Price and product labels run along the flaps of a carton dispenser, eight strips to a machine and 960 a year. Each strip holder lies on the outer face of a clear plastic flap 2 thick and 676 wide. The flap has 4.5 holes on the holder's centre line, at its middle and 256 to either side.

The holder is also the flap's stop and ballast. When the flap shuts, the holder must land on the front edges of two steel side plates, 677 apart inside and 680 outside, and its weight helps keep the flap down. Labels are paper, 32 high, and slide in from the end; at least 25 of their height should show. Dry indoor air, moved by hand.

A lipped channel holds a paper strip without clips, and it can be bought as aluminium label section and sawn. It is 36 high and 8 deep with 1.5 walls. Inside it takes 33, which gives the label 1 of play, and 26 shows between the lips.

The length of 680 makes each end overlap its side plate completely, so metal meets metal and the plastic flap never takes the knock. The section has about 84 mm², so a rail weighs 84 × 680 × 2.7e-6 = 0.15 kg, useful ballast on a light sheet.

Three 4.1 holes take 4 mm blind rivets. Their set tails stand 4.5 above the web and end 0.5 behind the lips, so a label still slides in front of them.

CAD program (CadQuery, mm):

```python
"""Flap rail. A lipped channel that takes the channel labels."""

import cadquery as cq

SHEET = 1.5
RIVET_HOLE = 4.1
BANK_W = 680
PITCH = 64
RAIL_H = 36
RAIL_D = 8
RAIL_RIVETS = (-4 * PITCH, 0, 4 * PITCH)

RAIL_SECTION = [
    (0, -RAIL_H / 2),
    (RAIL_D, -RAIL_H / 2),
    (RAIL_D, 5 - RAIL_H / 2),
    (RAIL_D - SHEET, 5 - RAIL_H / 2),
    (RAIL_D - SHEET, SHEET - RAIL_H / 2),
    (SHEET, SHEET - RAIL_H / 2),
]
RAIL_SECTION += [(y, -z) for y, z in RAIL_SECTION[::-1]]

rivet_holes = (
    cq.Workplane("XZ")
    .pushPoints([(x, 0) for x in RAIL_RIVETS])
    .circle(RIVET_HOLE / 2)
    .extrude(3, both=True)
)

rail = (
    cq.Workplane("YZ", origin=(-BANK_W / 2, 0, 0))
    .polyline(RAIL_SECTION)
    .close()
    .extrude(BANK_W)
    .cut(rivet_holes)
)

result = rail
```
